Ten disks and nine spacers, 0.10 kg in all, sit on a motor hub that turns at 7200 rpm. Design the part that presses them onto the hub's flange. Friction alone (take 0.15) must hold them in a 50 g sideways knock.

Heights are from the outermost disk's outer face, on the spindle's axis. The disk's bore is 25 mm. The hub's face lies 0.5 mm below, with a ring 23.8 to 25 mm across that rises to 0.1 mm below. A central boss, 11.94 mm in diameter, stands 0.7 mm above. Six M2 holes lie on an 18.6 mm circle; allow 100 N per screw. The screw heads are 3.6 mm across and 0.5 mm high.

The cover is 1.75 mm above the disk, and the tips of the head arms sweep in to a radius of 19.4 mm. 5 million a year.

The knock gives 0.10 kg x 490 m/s² = 50 N. If the flange alone carries it, the press must be 50/0.15 = 330 N. Six screws at 100 N give 600 N.

The clamp is a spring disc. A 0.8 mm web carries the screws, and only the rim, from 26.4 to 30 mm across, touches the disk. The web stands 0.6 mm above the hub's face and 0.2 mm above its ring, so the screws bend it and all their force reaches the rim. The web works as a spring, so I choose 7075-T6 for its high yield strength.

The screw heads sit in a 0.5 mm dish, flush with the rim. The top is 1.4 mm above the disk, 0.35 mm under the cover.

The 12 mm bore centres on the boss with 0.03 mm a side, for balance. The bore, recess and rim face are turned in one chucking, so they run true to each other. The screw holes are drilled in a jig.

CAD program (CadQuery, mm):

```python
"""Disk clamp. A spring disc: its web stands clear of the hub, so six screws at 100 N each press its rim on the stack.
z = 0 is the web's face under the screw heads, 0.9 mm above the disk's outer face; +z points down to the disk"""

import cadquery as cq

SCREW_HEAD_H = 0.5
SCREW_HOLE = 2.3
CLAMP_D, CLAMP_BORE, CLAMP_RIM_D, CLAMP_WEB, CLAMP_T = 30, 12, 26.4, 0.8, 0.9
CLAMP_DISH_D = 25.4
CLAMP_LIP = SCREW_HEAD_H

screw_holes = (
    cq.Workplane("XY")
    .polarArray(9.3, 0, 360, 6)
    .circle(SCREW_HOLE / 2)
    .extrude(CLAMP_T)
)

clamp = (
    cq.Workplane("XZ")
    .polyline([
        (CLAMP_BORE / 2, 0),
        (CLAMP_DISH_D / 2 - 1.2, 0),
        (CLAMP_DISH_D / 2, -CLAMP_LIP),
        (CLAMP_D / 2, -CLAMP_LIP),
        (CLAMP_D / 2, CLAMP_T),
        (CLAMP_RIM_D / 2, CLAMP_T),
        (CLAMP_RIM_D / 2 - 0.6, CLAMP_WEB),
        (CLAMP_BORE / 2, CLAMP_WEB),
    ])
    .close()
    .revolve(360, (0, 0, 0), (0, 1, 0))
    .cut(screw_holes)
)

result = clamp
```
